Spray gets into the open fold of each drone arm and can creep along the tube to the electronics in the hub. Design a stopper for the tube.

The tube's bore is 27.6 mm. Measured from its hub end, a locating screw enters at 6 mm, so keep the first 10 mm free. Beyond that there is 25 mm of straight bore before the leads begin to coil.

Three leads run through the stopper near the tube's axis: two of 3.6 mm side by side and one of 2 mm beneath them. Their plugs are already on, so they can't be threaded through a closed hole. The stopper carries no load but must stay put under vibration and must not chafe the leads. It gets damp with farm chemicals. We need 720 a year.

Nothing here carries load, so the piece only has to fill the bore and stay soft against the leads. Closed-cell foam does both and soaks up hardly any liquid. It is cut by laser from 12 mm sheet, which needs no mould.

The disc is 30 mm across for a 27.6 mm bore. That squeeze of 2.4 mm holds it in place. A 7.5 mm hole in the middle takes the three leads, whose pair is 7.2 mm wide.

A slit 0.5 mm wide runs from the hole to the rim, so the disc opens and slips over the leads behind their plugs. Once it is pushed in, the tube presses the slit shut and the foam closes round the leads.

CAD program (FreeCAD, mm):

```python
"""Tube bung. Closed-cell foam, slit to go over the leads; the tube squeezes it shut and spray from the fold stays out of the hub"""

import FreeCAD as App
import Part
from FreeCAD import Vector

TUBE_D = 30
INNER_WALL = 1.2
BUNG_L = 12
BUNG_HOLE = 7.5
BUNG_SQUEEZE = 1.2

radius = TUBE_D / 2 - INNER_WALL + BUNG_SQUEEZE
bung = Part.makeCylinder(radius, BUNG_L)
hole = Part.makeCylinder(BUNG_HOLE / 2, BUNG_L)
slit = Part.makeBox(radius + 1, 0.5, BUNG_L, Vector(0, -0.25, 0))
bung = bung.cut(hole).cut(slit).removeSplitter()

result = bung
Part.show(result)
```
